When a robotic mower drives into its dock, a tongue 2 mm thick slides in from the front and has to touch two contacts, each for 2 A at 21 V. Design that contact; 40,000 are needed a year. The origin is the centre of a screw boss, 7 mm across, on whose lower face the contact is held by a 2.9 mm screw. A locating peg of 2.4 mm stands 6.5 mm behind.

The tongue's top face passes between 1 mm below the boss face and 0.2 mm above it, and its tip stops 24.5 mm ahead of the screw. From 18 mm ahead of the screw, the bumper's underside lies 4.5 mm above the boss face. The lead waits above a plate that lies 9 to 12.5 mm over the boss face. It has a push-on receptacle for a 4.8 x 0.5 mm tab, and the plate has a slot of 1.6 x 5.8 mm for it, 11 mm behind the screw. Damp air, grass dust and daily docking.

One strip can be spring, contact and plug tab at once, so there is no solder joint to corrode. The receptacle wants 0.5 mm, and that also suits the spring. I stamp it from phosphor bronze and plate it with nickel against the damp.

The leaf is 10 mm wide and dips to 2.2 mm below the boss face, 27.4 mm ahead of the screw. The tongue lifts it by 1.2 to 2.4 mm. From the boss's edge the free length is 23.9 mm, which gives 3 x 110,000 x 0.104 / 23.9³ = 2.5 N/mm, so it presses with 3.1 to 6.1 N. The stress is 6.1 x 23.9 / 0.417 = 350 MPa, which spring-hard bronze takes every day.

Beyond the dip the end turns up by 37 degrees, so the tongue slides under it and doesn't butt. At the rear the strip bends upward, narrows to 4.8 mm and stands 7.5 mm above the plate. The hole for the peg stops it from turning on its single screw.

CAD program (CadQuery, mm):

```python
"""Charging contact. A leaf that the dock's tongue lifts; its tail rises through the plate as a 4.8 x 0.5 tab for a push-on receptacle."""

import math
import cadquery as cq

small_clear = 3.3
peg_hole = 2.7
contact_peg = -6.5
contact_z = 78
contact_w = 10
contact_t = 0.5
contact_tab = (4.8, 20)
contact_legs, contact_bends, contact_r = (11, 19, 9, 5), (-12, 49), 1.5  # tail, root, dip and lead-in, whose tip stands above the highest tongue and, when lifted, stays under the bumper
floor_z = 87


def polar(r, degrees):
    return r * math.cos(math.radians(degrees)), r * math.sin(math.radians(degrees))


def shift(point, r, degrees):
    dx, dy = polar(r, degrees)
    return point[0] + dx, point[1] + dy


(tail, root, dip, lead), (tab_w, tab_h) = contact_legs, contact_tab
knee = (root, -contact_t / 2)
low = shift(knee, dip, contact_bends[0])
tip = shift(low, lead, sum(contact_bends))

# Middle line of the strip: each point with the directions that lead in and out
line = [
    ((-tail, tab_h), -90, -90),
    ((-tail, -contact_t / 2), -90, 0),
    (knee, 0, contact_bends[0]),
    (low, contact_bends[0], sum(contact_bends)),
    (tip, sum(contact_bends), sum(contact_bends)),
]
upper, lower = [], []
for point, a, b in line:
    miter = contact_t / 2 / math.cos(math.radians(b - a) / 2)
    upper.append(shift(point, miter, (a + b) / 2 + 90))
    lower.append(shift(point, -miter, (a + b) / 2 + 90))

p = cq.Workplane("XZ").polyline(upper + lower[::-1]).close().extrude(contact_w / 2, both=True)

# Bends, inside and outside
for inner, outer in ((upper[1], lower[1]), (lower[2], upper[2]), (upper[3], lower[3])):
    for (x, z), r in ((inner, contact_r), (outer, contact_r + contact_t)):
        p = p.edges(cq.selectors.NearestToPointSelector((x, 0, z))).fillet(r)

# Shoulders beside the tab
tab_z = floor_z - contact_z - 3
shoulders = (
    cq.Workplane("XY")
    .box(tail + 1, contact_w - tab_w / 2, tab_h + 1 - tab_z, centered=False)
    .translate((-tail - 1, tab_w / 2, tab_z))
    .mirror("XZ", union=True)
)
p = p.cut(shoulders)

holes = (
    cq.Workplane("XY")
    .circle(small_clear / 2)
    .extrude(-2)
    .moveTo(contact_peg, 0)
    .circle(peg_hole / 2)
    .extrude(-2)
)

result = p.cut(holes)
```
